To tell one wafer position from the other five, the jig has a marker on a stalk. You are designing the marker's head.

The stalk's top is the datum: a flat end 15 by 4, standing 59.5 above a lid. The head must be visible from any side of the bench, at least 25 across, and its underside must stay no more than 2 below the stalk's top, so that the handles don't hide it. A machine face lies 19.5 above the stalk's top, and there is 39 free outward from the stalk's centre. Operators also push it with a gloved finger to tilt the frame, and a knock can reach 50 N.

Paint and ink are banned: the part works in vacuum at 1e-7 mbar and is washed in alkaline cleaner. It is joined to the stalk permanently. Make 20 a year.

A round head looks the same from every side, and it turns and parts off from 304 bar, which welds to a stainless stalk and needs no coating.

It is 32 across, 4 high at the rim and 5 at the middle of its slightly crowned top. The top edge has a 1 mm radius for gloves and the bottom edge a 0.4 chamfer. It weighs about 27 g, which matters because it sits at the end of a long stalk.

The underside has a round seat 16 across and 1 deep. The stalk's end measures 15.5 corner to corner, so while it is welded the seat centres it within about 0.25 along the stalk's width and 0.8 across its thickness, at whatever angle the disc is turned. That is close enough for a marker: at worst the rim reaches 16.8 from the stalk's centre, where 39 is free. The underside then lies 1 below the stalk's top and the crown 4 above it, far from the machine face.

The model, in build123d:

```python
"""Disc. Z = 0 is its underside; the stalk's top meets the seat at Z = 1."""

from build123d import *

EDGE = 0.4
DISC_D, DISC_CROWN, DISC_EDGE_R = 32, 1, 1
DISC_T, DISC_SEAT_D, DISC_SEAT_DEPTH = 4, 16, 1  # the seat centres it on the stalk
UP = (Align.CENTER, Align.CENTER, Align.MIN)

with BuildPart() as disc:
    with BuildSketch(Plane.XZ) as section:
        with BuildLine():
            Polyline((0, DISC_T + DISC_CROWN), (0, 0), (DISC_D / 2, 0), (DISC_D / 2, DISC_T))
            TangentArc((0, DISC_T + DISC_CROWN), (DISC_D / 2, DISC_T), tangent=(1, 0))
        make_face()
        fillet(section.vertices().group_by(Axis.X)[-1].sort_by(Axis.Y)[-1], DISC_EDGE_R)
        chamfer(section.vertices().group_by(Axis.X)[-1].sort_by(Axis.Y)[0], EDGE)
    revolve(axis=Axis.Z)
    Cylinder(DISC_SEAT_D / 2, DISC_SEAT_DEPTH, align=UP, mode=Mode.SUBTRACT)

result = disc.part
```
